- The lower half of a steam whistle in a kettle's cap. It also seals the spout when the cap is shut.
- Datum: the spout's flat end, 31 mm across outside and 30 mm inside, with no gasket.
- Above it sits a cup of 0.4 mm stainless, 23 mm inside. Its flange is 32.4 mm across and must be held for good, with no gap for steam.
- Both lie in a recess in the cap, 34.2 mm across, whose shelf is 1.2 mm above the datum.
- All the steam enters the cup through this part, on the axis, and leaves by an equal opening in the cup. The flow is 1.1 litres a second normally and 1.5 at most.
- The kettle's lid rises and vents steam at 2.5 kPa, and the cap lifts off its seat at 7 kPa, so the two openings together must stay below 2.5 kPa.
- Hot, wet, in contact with food; opened and shut several times a day. 100,000 a year.

To seal metal on metal the underside must be flat, and to hold the cup the edge must fold. A pressed disc of 0.4 mm stainless 304 gives both.

Its edge is hemmed 1.8 mm back over the cup's flange. Plate, flange and hem make three layers of 0.4 mm, which fill the 1.2 mm below the shelf. Folded, it is 34 mm across, with 0.1 mm a side in the recess. The flat underside covers the spout's end with more than 0.5 mm to spare all round.

The hole is 6 mm. At 1.5 litres a second the steam passes it at 53 m/s, a dynamic pressure of 0.84 kPa. A sharp-edged hole passes about 0.62 of the ideal flow, so it takes 0.84 / 0.62² = 2.2 kPa, and 1.2 kPa at the normal flow. The jet crosses the cup straight into the second opening, which should add little, and at most as much again. So at the normal flow the pair takes 2.4 kPa at most and stays below the lid's 2.5 kPa. At full flow this is not shown: if the second opening adds more than 0.3 kPa there, the lid vents some of the steam. The pair's pressure must be measured at 1.5 litres a second. If it reaches 2.5 kPa, both holes must grow to 7 mm, which take 1.2 kPa each at full flow and so 2.4 kPa at most together, and the whistle's sound must then be tried again. A 4 mm hole would take 11 kPa at full flow and 6 kPa at the normal flow, so the lid would rise and let steam past the whistle.

CAD program (CadQuery, mm):

```python
"""Whistle plate."""

import cadquery as cq

THIN_T, HEM = 0.4, 1.8  # the sheet's thickness, and the lap of the hem
PLATE_R = 17
WHISTLE_HOLE = 6

bend_x = PLATE_R - 1.5 * THIN_T  # where the flat plate ends and the hem's bend begins

result = (
    cq.Workplane("XZ")
    .moveTo(WHISTLE_HOLE / 2, 0)
    .lineTo(bend_x, 0)
    .threePointArc((PLATE_R, 1.5 * THIN_T), (bend_x, 3 * THIN_T))
    .lineTo(bend_x - HEM, 3 * THIN_T)
    .lineTo(bend_x - HEM, 2 * THIN_T)
    .lineTo(bend_x, 2 * THIN_T)
    .threePointArc((PLATE_R - THIN_T, 1.5 * THIN_T), (bend_x, THIN_T))
    .lineTo(WHISTLE_HOLE / 2, THIN_T)
    .close()
    .revolve(360, (0, 0, 0), (0, 1, 0))
)
```
